Under the tray of a pool-floor robot, this frame surrounds a suction inlet and carries its wiper. Take the tray's underside as height zero and the middle of the inlet's inner long edge as origin: the inlet runs 80 mm along y and 13.5 mm outward in x. Pilot holes of 2.4 mm wait at (2.5, ±45) and (-5, 0). The wiper has a steel rod, 2 mm across and 94 mm long, at x = 7.3 and 1.7 mm down, inside a rubber spine 4 mm across and 84 mm long; its lip, 96 mm wide, hangs from the spine by a web 78 mm wide, starts 9 mm down and must swing freely. The pool's floor is 14 mm down. Set on a kerb, the frame may take 70 N. It lives in chlorinated water and sun; 100,000 are needed a year.

The wiper has to be held at both ends without blocking the inlet, so the frame is a C: a bar along the inner edge and two arms, 79 mm apart, open outward. It is 100 x 27 mm and 5 mm deep, which leaves 4 mm above the wiper's lip.

ASA stands the sun, and the frame is injection moulded. The seats for rod and spine are open at the back, so the wiper is laid in and the tray's floor shuts it in. The spine stands 0.3 mm proud of the back; the tray squeezes it and takes out the play.

Three 2.9 mm thread-forming screws hold the frame. Their heads, 2.4 mm high, sink into recesses 2.5 mm deep, so nothing catches on the floor. Pockets in the back leave 2.2 mm of wall and avoid sink marks there; the two corners beside the outer screws stay solid, 5 mm thick, and may sink a little. A kerb's 70 N simply presses the frame against the tray.

The model, in CadQuery:

```python
"""Inlet frame.

x counts from the robot's axis: the inlet's inner edge is at x = 81.5.
z counts up from the pool's floor: the tray's underside is at z = 14.
"""

import math

import cadquery as cq

CLEAR = 3.2
FLOOR_Z = 14
INLET_X = 81.5
INLET_L = 80
FRAME_SCREWS = ((84, -45), (84, 45), (76.5, 0))  # x, and y from the inlet's middle
FRAME_X0, FRAME_X1, FRAME_L, FRAME_Z, FRAME_SEAT = 71, 98, 100, 9, 11.5
FRAME_DRAFT = 2
WIPER_X = 88.8
WIPER_Z = 12.3
SPINE_D = 4
SPINE_L = 84
WIPER_ROD_D = 2
WIPER_ROD_L = 94

plan = cq.Sketch().rect(FRAME_X1 - FRAME_X0, FRAME_L).vertices("<X").fillet(8).reset()
frame = (
    cq.Workplane("XY", origin=((FRAME_X0 + FRAME_X1) / 2, 0, FLOOR_Z))
    .placeSketch(plan)
    .extrude(FRAME_Z - FLOOR_Z, taper=FRAME_DRAFT)
)

# the inlet's opening, widest at the frame's underside
spread = 2 * (FLOOR_Z - FRAME_Z) * math.tan(math.radians(FRAME_DRAFT))
opening = (
    cq.Workplane("XY", origin=(INLET_X + 10, 0, FRAME_Z))
    .rect(20 + spread, INLET_L - 1 + spread)
    .extrude(FLOOR_Z - FRAME_Z, taper=FRAME_DRAFT)
)
frame = frame.cut(opening).faces("<Z").edges().fillet(0.6)

frame = (
    frame.faces("<Z")
    .workplane(origin=(0, 0, FRAME_Z))
    .pushPoints(FRAME_SCREWS)
    .cboreHole(CLEAR, 6.1, FRAME_SEAT - FRAME_Z)
)

for x0, x1, y0, y1 in (  # pockets in the back
    (FRAME_X0 + 2, INLET_X - 2, 5, 43),
    (WIPER_X + 3.2, FRAME_X1 - 1.8, 41.5, 48),
):
    x, y = (x0 + x1) / 2, (y0 + y1) / 2
    pockets = (
        cq.Workplane("XY", origin=(0, 0, FLOOR_Z))
        .pushPoints([(x, -y), (x, y)])
        .rect(x1 - x0, y1 - y0)
        .extrude(FRAME_Z + 2.2 - FLOOR_Z, taper=0.6)
    )
    frame = frame.cut(pockets)

for width, length in ((SPINE_D, SPINE_L + 0.2), (WIPER_ROD_D + 0.1, WIPER_ROD_L + 0.6)):  # seats for the wiper's spine and rod, which the tray's floor shuts
    seat = (
        cq.Workplane("XZ")
        .center(WIPER_X, WIPER_Z + 2)
        .slot2D(4 + width, width, 90)
        .extrude(length / 2, both=True)
    )
    frame = frame.cut(seat)

result = frame
```
